A brush motor is bolted to a 6.35 mm bracket and slides 6 mm along slots in it to tension a toothed belt. Its four M6 screws come from the motor's side, and the far side can't be reached with a spanner. Give them something to screw into. One per machine, 300 a year.

Datum: the motor's axis, at its flange face, which lies on the bracket. The screws stand at the corners of a 76 mm square. The pulley, 60 mm across its flanges, starts 14 mm from the datum face. It is already on the shaft when the motor is put in, and has to pass through. The belt pulls sideways on the motor with up to 770 N. Damp, with some grass dust.

Between the bracket and the pulley's face there is 14 − 6.35 = 7.65 mm. Nuts would fit, since the screws stand 53.7 mm from the axis and the pulley reaches only 30 mm, but no spanner gets there to hold them. One tapped plate replaces all four nuts. It can't turn, because each screw holds it for the others, and it slides along with the motor.

I make it from 6.35 mm S235, which gives each M6 thread one full diameter and leaves 1.3 mm to the pulley's face. The plate is 96 mm square with 10 mm corners, so every thread has 7 mm of metal to the edge.

The 66 mm hole in the middle lets the 60 mm pulley through, so the motor comes out for service with its pulley on.

Laser-cutting and tapping make it. It is zinc plated rather than painted, since a thick coat would fill the threads and creep under the clamped faces.

The part in build123d (millimetres):

```python
"""Motor nut plate. Slides with the motor, behind the bracket.

The origin is on the motor's axis, at the plate's face on the bracket, 6.35 beyond the datum face; z points to the pulley.
"""

from build123d import *

T64 = 6.35
SIDES = (-1, 1)  # signs of the screws' x and y
BRUSH_MOTOR_SCREW = 38
Z = Vector(0, 0, 1)


def facing(at, toward, x_dir=None):
    """A place whose z points toward, as a screw's head does."""
    return Plane(origin=at, z_dir=toward, x_dir=x_dir).location


def holes(d, points, along=Z, depth=20):
    """Holes that reach depth to either side of each point."""
    with Locations(*[facing(Vector(point), along) for point in points]):
        Cylinder(d / 2, 2 * depth, mode=Mode.SUBTRACT)


BRUSH_MOTOR_SCREWS = [(a * BRUSH_MOTOR_SCREW, b * BRUSH_MOTOR_SCREW) for a in SIDES for b in SIDES]

with BuildPart() as part:
    with BuildSketch():
        RectangleRounded(2 * BRUSH_MOTOR_SCREW + 20, 2 * BRUSH_MOTOR_SCREW + 20, 10)
    extrude(amount=T64)
    holes(66, [(0, 0)])
    holes(6, BRUSH_MOTOR_SCREWS)

result = part.part
```
